Four fuse holders stand side by side, and a copper comb joins their upper terminals. The comb's bar is live at up to 500 V and needs an insulating cover. The datum is the middle of the row, on the holders' top faces and in the comb's mid-plane.

- The bar is 1.5 mm thick and runs from 29.2 mm left to 31 mm right, between 2 and 13.5 mm up. Its pins go down at −26.7, −8.9, 8.9 and 26.7 mm.
- Each pin enters a mouth 9.6 mm wide, which reaches from 1.3 mm behind the mid-plane to 5.5 mm in front.
- At the right-hand pin a cable lug fills the front of the mouth. Its sleeve, 8.2 mm across, begins 2.3 mm in front of the mid-plane.
- No finger may touch the bar or reach into the three other mouths.
- It is pushed on from above by hand and must stay on.
- The bar carries up to 45 A, in air of 60 °C.
- 30,000 a year.

A sheath with closed ends, open only at the bottom, hides the whole bar and comes out of a simple mould. I choose flame-retardant PC-ABS, since it lies against warm live copper.

The slot is 13.5 mm deep, so the bar meets its end just as the sheath's mouth reaches the holders, and no gap is left there. At the mouth the slot is 1.9 mm wide and the walls are 1.1 mm. That puts the front face 2.05 mm from the mid-plane, about 0.3 mm clear of the lug's sleeve.

A slot with play would let the cover lift off. Three pairs of ribs, placed between the pins, therefore stand 1.2 mm apart and pinch the 1.5 mm bar. Ramps over their first 3 mm lead it in.

The mouths are deeper than the sheath. A sill along its foot reaches 6.55 mm forward and shuts the three that take no lug, but for a slit 1.1 mm wide at the far left, too narrow for a finger. It stops 17.8 mm right of the middle, short of the lug.

CAD program (build123d, mm):

```python
"""Comb cover. A sheath with closed ends, from its mouth: Z up, Y to the back."""

from build123d import *

RIB_DRAFT = 0.5
MODULE = 17.8
STRINGS = 4
COMB_T = 1.5
COMB_PINS = (5, 5, 5, 8.6)
COMB_PIN_L = 12.5
COMB_BAR = 11.5
COVER_H = 15
COVER_DEEP, COVER_WALL, COVER_PLAY, COVER_GRIP, COVER_SILL = 13.5, 1.1, 0.2, 0.15, 4.5
CUT = Mode.SUBTRACT


def pull(amount, mode=Mode.ADD, angle=RIB_DRAFT):
    """Extrudes the last sketch with draft: it narrows as it goes."""
    plane = BuildPart._get_context().pending_face_planes[0]
    neutral = Plane(plane.origin, z_dir=plane.z_dir * amount)
    for solid in extrude(amount=amount, dir=plane.z_dir, mode=Mode.PRIVATE).solids():
        sides = [f for f in solid.faces() if abs(f.normal_at().dot(neutral.z_dir)) < 0.01]
        add(solid.draft(sides, neutral, angle), mode=mode)


def span(x0, x1, y0, y1, mode=Mode.ADD):
    """A rectangle between two corners."""
    with Locations(((x0 + x1) / 2, (y0 + y1) / 2)):
        Rectangle(abs(x1 - x0), abs(y1 - y0), mode=mode)


def comb_outline():
    pins = [((i - (STRINGS - 1) / 2) * MODULE + side * width / 2, y)
            for i, width in enumerate(COMB_PINS) for side, y in ((-1, 0), (-1, -COMB_PIN_L), (1, -COMB_PIN_L), (1, 0))]
    return [*pins[1:-1], (pins[-1][0], COMB_BAR), (pins[0][0], COMB_BAR)]


left, right, slot = comb_outline()[-1][0] - COVER_PLAY, comb_outline()[-2][0] + COVER_PLAY, COMB_T / 2 + COVER_PLAY
out, rib = slot + COVER_WALL, COMB_T / 2 - COVER_GRIP
with BuildPart() as cover:
    with BuildSketch():
        span(left - COVER_WALL, right + COVER_WALL, -out, out)
    pull(COVER_H)
    with BuildSketch():  # sill over the mouths that take no lug
        span(left - COVER_WALL + 0.1, MODULE, -out - COVER_SILL, 0)
    extrude(amount=COVER_WALL)
    with BuildSketch():
        span(left, right, -slot, slot)
    pull(COVER_DEEP, CUT)
    with BuildSketch(*[Plane.YZ.offset(x) for x in (-MODULE, 0, MODULE)]):  # ribs that pinch the bar
        Polygon((slot + 0.2, 0.5), (slot + 0.2, COVER_DEEP), (rib, COVER_DEEP), (rib, 3.5), align=None)
        mirror(about=Plane.YZ)
    extrude(amount=0.5, both=True)

result = cover.part
```
